Wanted: the last gear of a toy's water pump, which also drives the piston. It turns on a fixed 2 mm steel pin at about 200 rpm in short bursts, greased.

Heights run along the pin. Fixed faces at 3.1 and 12.9 bound the part. The driving pinion has 8 teeth, module 0.5, 20 degrees, profile shift +0.45, and lies between 5.3 and 8.8 on an axis 12.95 mm away; it runs at 1,120 rpm. On the same axis, from 3.3 to 5.3, is a wheel 19.6 mm across. The cylinder's end comes to 11.6 mm from the pin, from height 6.3 up.

The piston is a 3 mm nylon (PA6) plate centred at 10.6, with a cross slot 9.05 mm wide; it needs a 5 mm stroke. It normally resists with 2.5 N. When a finger blocks the jet, the motor stalls with 40 mN m at this gear, about 14 N on the piston at mid-stroke. 100,000 a year.

The centre distance and the pinion leave 44 teeth, a ratio of 5.5:1 and 203 rpm. A profile shift of -0.45 balances the pinion's. Acetal slides well on steel and on the piston, and moulds such small teeth cleanly.

The toothed wheel lies from 5.9 to 8.5, clear of the large wheel beside it. Below it only a 4.6 mm hub runs down the pin, which passes that wheel's rim. The tip radius of 11.3 mm clears the cylinder by 0.3 mm. At stall the teeth carry 40 / 11 = 3.6 N; on a 2.6 mm face that is about 8 MPa at the root.

An eccentric 8.8 mm across, set 2.5 mm off the axis, gives the 5 mm stroke. It is large enough to surround the pin, so the 2.15 mm bore runs through all 9.4 mm and the gear does not tilt. A 3.6 mm pocket in its thick side evens out the walls, which would otherwise sink.

The model, in build123d:

```python
"""Crank gear."""

import math
from build123d import *

DRAFT = 0.6
MODULE = 0.5
SHIFT = 0.45
BACKLASH = 0.1
PINION_ADDENDUM = 0.85  # in modules; it leaves a land on the tips
PINION_TEETH = 8
CRANK_TEETH = 44
COMPOUND_ANGLE = 145
GEAR_BORE = 2.15
HUB_D = 4.6
CRANK_Z = (3.3, 5.9, 8.5, 12.7)
THROW, ECCENTRIC_D, CRANK_POCKET_X, CRANK_POCKET_D = 2.5, 8.8, 3.9, 3.6


def slope(degrees):
    return math.tan(math.radians(degrees))


def post(start, end, d, draft=DRAFT):
    """A round post or hole that is d across at its start and widens towards its end."""
    way = Vector(end) - Vector(start)
    plane = Plane(start, z_dir=way)
    if not draft:
        return Solid.make_cylinder(d / 2, way.length, plane)
    return Solid.make_cone(d / 2, d / 2 + way.length * slope(draft), way.length, plane)


def gear_outline(teeth, shift, tooth_at):
    """Involute teeth of 20 degrees, one of which points at an angle."""
    pitch = MODULE * teeth / 2
    base, root, tip = pitch * math.cos(math.radians(20)), pitch - MODULE * (1.25 - shift), pitch + MODULE * ((PINION_ADDENDUM if teeth == PINION_TEETH else 1) + shift)
    involute = lambda r: math.sqrt((r / base) ** 2 - 1) - math.acos(base / r)
    half = lambda r: math.degrees((MODULE * (math.pi / 2 + 2 * shift * slope(20)) - BACKLASH / 2) / (2 * pitch) + involute(pitch) - involute(max(r, base)))
    flank = lambda k, side: [Vector(r, 0).rotate(Axis.Z, tooth_at + k * 360 / teeth + side * half(r)) for r in (root, base, (base + tip) / 2, tip)]
    edges = []
    for k in range(teeth):
        up, down = flank(k, -1), flank(k, 1)[::-1]
        edges += [Edge.make_line(*up[:2]), Edge.make_three_point_arc(*up[1:]), Edge.make_line(up[-1], down[0]),
                  Edge.make_three_point_arc(*down[:3]), Edge.make_line(*down[2:]), Edge.make_line(down[-1], flank(k + 1, -1)[0])]
    return Face(Wire(edges))


hub, low, high, top = CRANK_Z
with BuildPart() as gear:
    with BuildSketch(Plane.XY.offset(low)):
        add(gear_outline(CRANK_TEETH, -SHIFT, COMPOUND_ANGLE + 180 / CRANK_TEETH))
    extrude(amount=high - low)
    add(post((0, 0, hub), (0, 0, low), HUB_D, 0))
    add(post((THROW, 0, top), (THROW, 0, high), ECCENTRIC_D - 0.05))
    add(post((CRANK_POCKET_X, 0, high), (CRANK_POCKET_X, 0, top), CRANK_POCKET_D), mode=Mode.SUBTRACT)
    Hole(GEAR_BORE / 2, depth=2 * top)

result = gear.part
```
